A slow wind generator without iron in its winding gets its field from two facing rings of twelve magnets, which spin on either side of the winding.

- Each magnet has a 30° sector on a flat steel ring. Screw heads reach out to radius 47 mm, and the case's wall stands at 96.5 mm.
- From the steel to the face of the fixed winding is 9.25 mm, of which at least 1.2 mm must stay air.
- The winding is 12 mm thick. Its coils lie between radius 39 and 90 mm, with eyes from 54 to 75 mm.
- Wanted: about 0.7 T across the winding, north facing south, with neighbours alternating.
- Overspeed: 720 rpm. No magnet may come loose.
- The winding beside it runs hot in a gale, and condensation is possible.
- 48,000 a year.

To push 0.7 T through 12 mm of winding and two air gaps takes a strong magnet, so I choose sintered NdFeB of grade N45SH, with 1.35 T. The SH grade is there for the heat of the winding.

It is 8 mm thick, which leaves 1.25 mm for air and glue. So that 1.2 mm stays air, 8 mm is the most it may measure over its plating (+0/−0.1 mm), and the glue beneath it may be 0.05 mm thick at most. Two magnets face each other over 14.5 mm, giving 1.35 × 16 / (16 + 14.5) = 0.71 T. With 6 mm magnets and the same air it would be only 0.61 T.

The outline is a wedge 40 mm long, 22 mm wide inside and 42 mm outside, from radius 48 to 88 mm on its centreline. It fills its sector but for a gap of about 3.6 to 5 mm, in which a spacer can hold it. Straight sides suit pressing, and 1.5 mm corners chip less than sharp ones.

Each weighs about 77 g. At 720 rpm it pulls outward with 0.077 × 0.070 × 75.4² = 31 N, little for glue on nearly 1,300 mm². Both pole faces are ground, and nickel plating keeps rust away.

CAD program (build123d, mm):

```python
"""Magnet. Its origin lies at half its thickness, in the middle of its narrow side, 48 mm from the generator's axis; x points outward."""

from build123d import *

MAGNET_T = 8
MAGNET_IN = 48
MAGNET_OUT = 88
MAGNET_NARROW = 22
MAGNET_WIDE = 42


def magnet_outline():
    length = MAGNET_OUT - MAGNET_IN
    with BuildSketch(mode=Mode.PRIVATE) as outline:
        Polygon((0, -MAGNET_NARROW / 2), (length, -MAGNET_WIDE / 2), (length, MAGNET_WIDE / 2), (0, MAGNET_NARROW / 2), align=None)
        fillet(outline.vertices(), 1.5)
    return outline.sketch


with BuildPart() as magnet:  # magnetised through its thickness, north toward +z
    extrude(magnet_outline(), amount=MAGNET_T / 2, both=True)

result = magnet.part
```
